We need the lid of a 1U rack power unit, 2,000 a year. Measure x from the middle, y back from the chassis front, d down from the lid's top; mm. The chassis is 43.5 high with the lid on.

Its side walls, 1.21 thick, have their outsides at x ±219.49. The unit may be 442 wide as far as y 211, where the rack ears sit; behind that, nothing may lie outside the walls. Between x ±147 the lid must end before y 386, where supplies plug in. Beside that gap, chassis corners run back to y 443, with walls at x ±147 and at the rear.

M3 threads wait at x 0/±101/±202, y 6.5; x ±49/±147, y 378.5; and in the sides at y 100/195, d 8.2. The chassis has countersunk holes, without threads, at d 8.2: sides y 250/370, rear walls x ±183.2, recess walls y 414. M4 ear screws pass at y 20/50, d 16.25/27.25. Earthing springs are stuck underneath with conductive tape. Keep the top flush.

The lid has to lap outside the chassis in front and inside it behind, and still be one sheet. I use 1.21 mm electro-galvanised DC01, turret punched, with eight bends; a die for a panel this long would not pay at 2,000 a year.

The front skirts are 42.5 mm deep and 442 mm over their outsides, so the ear screws clamp through them. Behind y 211 the flanges step inside the walls with 0.3 mm of room for bend tolerance. They are 12 mm deep, enough for a tapped collar at 8.2 mm. They follow the side, rear and recess walls of each corner, and screws in the rear and recess walls turn it into a closed box.

Slots 2 mm wide relieve the sheet where a flange ends inside the blank. Screw seats are countersunk 0.9 mm into the 1.21 mm sheet, so nothing stands above the top. The inside stays unpainted so that the earthing springs' tape touches metal, and the zinc keeps it from rusting.

The model, in CadQuery:

```python
"""Cover. Lies on its top. Its flanges lap outside the pan in front and inside it behind."""

import math

import cadquery as cq

W, H, D = 442, 43.5, 443  # under the 43.65 of 1U when painted
T, BEND = 1.21, 0.65  # 18 gauge steel and its inside radius
R = T + BEND
LAP_GAP = 0.3  # between the cover's flanges and the pan's walls, for the bends' tolerance
PAN_X = W / 2 - T - LAP_GAP  # outside of the pan's sides
TUCK_X = PAN_X - T - LAP_GAP  # outside of the cover's rear flanges
RECESS_X, MOUTH = 147, 386  # the rear is cut back this wide, to the mouths of the bays
TUCK_RECESS, TUCK_REAR = RECESS_X + T + LAP_GAP, D - T - LAP_GAP  # outside of the cover's flanges round the rear corners
RELIEF = 2  # slot where a flange ends inside the blank
COVER_FRONT, COVER_STEP, COVER_REAR = 0.5, 211, MOUTH - 1
SKIRT, TUCK = H - 1, 12  # depth of the cover's flanges outside and inside the pan
COLLAR = 1.1  # height of the drawn collars, tapped M3
FLAT_HEAD = {3: (3.8, 5.6), 4: (4.5, 7.5)}  # hole and head of undercut countersunk screws: DIN 965 heads
FRONT_SCREWS = [(101 * i, 6.5) for i in range(-2, 3)]
SIDE_Z, SKIRT_Y, TUCK_Y = 35.3, (100, 195), (250, 370)  # cover screws in the sides
CORNER_X, CORNER_Y = (RECESS_X + PAN_X) / 2, MOUTH + 28  # a screw in both walls of each rear corner makes it a box that carries the bays
EAR_SCREWS = [(y, dz) for y in (20, 50) for dz in (-5.5, 5.5)]
BAY_PITCH = 98
GUIDE_X = [(i - 1.5) * BAY_PITCH for i in range(4)]
REAR_SCREW_Y = MOUTH - 7.5


def flange(start, end, height, t=T, r=BEND):
    """An edge flange of a sheet on z = 0: it rises on the right of the line from start to end."""
    along = cq.Vector(*end) - cq.Vector(*start)
    plane = cq.Plane(origin=(*end, 0), xDir=along.cross(cq.Vector(0, 0, 1)), normal=along * -1)
    ro, c = r + t, math.sqrt(0.5)
    return (
        cq.Workplane(plane)
        .moveTo(0, 0)
        .threePointArc((ro * c, ro - ro * c), (ro, ro))
        .lineTo(ro, height)
        .lineTo(r, height)
        .lineTo(r, ro)
        .threePointArc((r * c, ro - r * c), (0, t))
        .close()
        .extrude(along.Length)
    )


def collars(body, places, d, height=COLLAR):
    """Tapped collars, drawn up from a sheet's inner face."""
    for origin, normal in places:
        plane = cq.Plane(origin=origin, normal=normal)
        body = body.union(cq.Workplane(plane).circle((d + T) / 2).extrude(height))
        body = body.cut(cq.Workplane(plane).circle(d / 2).extrude(T, both=True))
    return body


x, xi, xr, yr = W / 2 - R, TUCK_X - R, TUCK_RECESS + R, TUCK_REAR - R
cover = (
    cq.Workplane("XY")
    .polyline([
        (0, COVER_FRONT),
        (x, COVER_FRONT),
        (x, COVER_STEP),
        (xi - 1, COVER_STEP),
        (xi - 1, COVER_STEP + RELIEF),
        (xi, COVER_STEP + RELIEF),
        (xi, yr),
        (xr, yr),
        (xr, COVER_REAR + RELIEF),
        (xr + 1, COVER_REAR + RELIEF),
        (xr + 1, COVER_REAR),
        (0, COVER_REAR),
    ])
    .close()
    .extrude(T)
)
cover = cover.union(flange((x, COVER_FRONT), (x, COVER_STEP), SKIRT))
corners = [(xi, COVER_STEP + RELIEF), (xi, yr), (xr, yr), (xr, COVER_REAR + RELIEF)]
for start, end in zip(corners, corners[1:]):
    cover = cover.union(flange(start, end, TUCK))

side = cq.Workplane("YZ", origin=(W / 2, 0, 0))
cover = (
    cover.copyWorkplane(side)
    .pushPoints([(y, H - SIDE_Z) for y in SKIRT_Y])
    .cskHole(*FLAT_HEAD[3], 90, depth=T)
)
cover = collars(
    cover,
    [((TUCK_X - T, y, H - SIDE_Z), (-1, 0, 0)) for y in TUCK_Y]
    + [
        ((CORNER_X, TUCK_REAR - T, H - SIDE_Z), (0, -1, 0)),
        ((TUCK_RECESS + T, CORNER_Y, H - SIDE_Z), (1, 0, 0)),
    ],
    3,
)
cover = (
    cover.copyWorkplane(side)
    .pushPoints([(y, H / 2 + dz) for y, dz in EAR_SCREWS])
    .hole(FLAT_HEAD[4][0], depth=T)
)
cover = cover.mirror("YZ", union=True)
cover = (
    cover.copyWorkplane(cq.Workplane("YX"))
    .pushPoints([(sy, sx) for sx, sy in FRONT_SCREWS + [(gx, REAR_SCREW_Y) for gx in GUIDE_X]])
    .cskHole(*FLAT_HEAD[3], 90, depth=T)
)

result = cover
```
